Please design the left main beam of a simulator's moving cockpit. Measure from its front end, rearward.

A rear frame plate is welded across its tail at 1,364 mm. Bridges, 150 mm long, join its inner face at 190 and 495 mm, and a cross tube at 1,070. An upright stands on top at 35 mm. A seat plate 4.8 mm thick is screwed on top with M6 at 518, 556, 594, 854, 892 and 930 mm, in a line 8 mm outside the beam's middle; there is no access from below. The inner face is 175 mm from the machine's centre line. Under the top face, 80 mm of height is free.

At worst a cylinder pushes the tail up with 1,930 N, acting 56 mm behind the beam's end. Take it as held at the bridge at 495. Indoor use; 40 a year.

The job is a long beam in bending with welds on several faces, so it is rectangular steel tube, upright: 38.1 x 76.2 mm with a 3.175 mm wall, in S235. It is sawn to 1,364 mm and drilled in a jig before welding.

The critical section is the screw hole at 594 mm, just behind the bridge. It lies 826 mm from the cylinder's force: 1,930 x 826 = 1.59 kN m. With the hole taken out, the section modulus is about 10.9 cm³, which gives 146 MPa in the upper wall against a yield of 235, so yield is 1.6 times away. A tube 57.15 mm high, with the same width and wall, has only about 6.9 cm³ there and reaches 231 MPa. The frame's own inertia takes part of the moment, but I have no figure for that part, and 2% is no margin for a load that returns at every hard push. The height of 76.2 mm fits the 80 mm that is free.

Compared with the lower tube, the top face stays where it is and the underside comes 19 mm lower. I ask the rear frame's designer to let the plate reach 19 mm lower too, and the right beam's designer to take the same tube. The plug for the front end has to suit a tube of 76 x 38 mm.

As the inside can't be reached, the six M6 points are countersunk holes for blind rivet nuts, 9 mm across and 12 at the mouth. They sit flush, so the seat plate lies flat on the rail.

The model, in CadQuery:

```python
"""Rail left. Its front end lies on z = 0, its top faces +y and its outer side -x.

RAIL_END, FRAME_Y and SEAT_PLATE_BOLT_YS are measured forward from the cylinder's force, 1420 behind the front end.
"""

import cadquery as cq

PLATE = 4.76  # thickness of the rear frame plate
WALL, TUBE_R = 3.175, 4.8  # frame tubes
RIVET_NUT = {6: (9, 12, 13.5, 6.5), 8: (11, 14, 15.5, 8)}  # countersunk, in the tubes' walls: body, head, length as set, thread
RAIL_W = 38.1
RAIL_H = 76.2  # keeps the drilled upper wall at 146 MPa
RAIL_X = 194
RAIL_END = 1420
FRAME_Y = 51  # rear face of the rear frame plate
SEAT_PLATE_BOLT_X, SEAT_PLATE_BOLT_YS = 202, (490, 528, 566, 826, 864, 902)


def box_tube(w, h, wall, r, length):
    """Rectangular tube along z."""
    bore = (
        cq.Workplane("XY")
        .rect(w - 2 * wall, h - 2 * wall)
        .extrude(length)
        .edges("|Z")
        .fillet(r - wall)
    )
    return cq.Workplane("XY").rect(w, h).extrude(length).edges("|Z").fillet(r).cut(bore)


def rivet_holes(tube, m, places, height):
    """Countersunk holes for rivet nuts at (x, z) in the +y wall of a tube that runs along z."""
    body, head = RIVET_NUT[m][:2]
    return (
        tube.copyWorkplane(cq.Workplane("ZX", origin=(0, height / 2, 0)))
        .pushPoints([(z, x) for x, z in places])
        .cskHole(body, head, 90, depth=WALL + 1)
    )


RAIL_START = FRAME_Y + PLATE
RAIL_L = RAIL_END - RAIL_START


def rail_holes(side):
    return [(side * (SEAT_PLATE_BOLT_X - RAIL_X), RAIL_END - y) for y in SEAT_PLATE_BOLT_YS]


tube = box_tube(RAIL_W, RAIL_H, WALL, TUBE_R, RAIL_L)

result = rivet_holes(tube, 6, rail_holes(-1), RAIL_H)
```
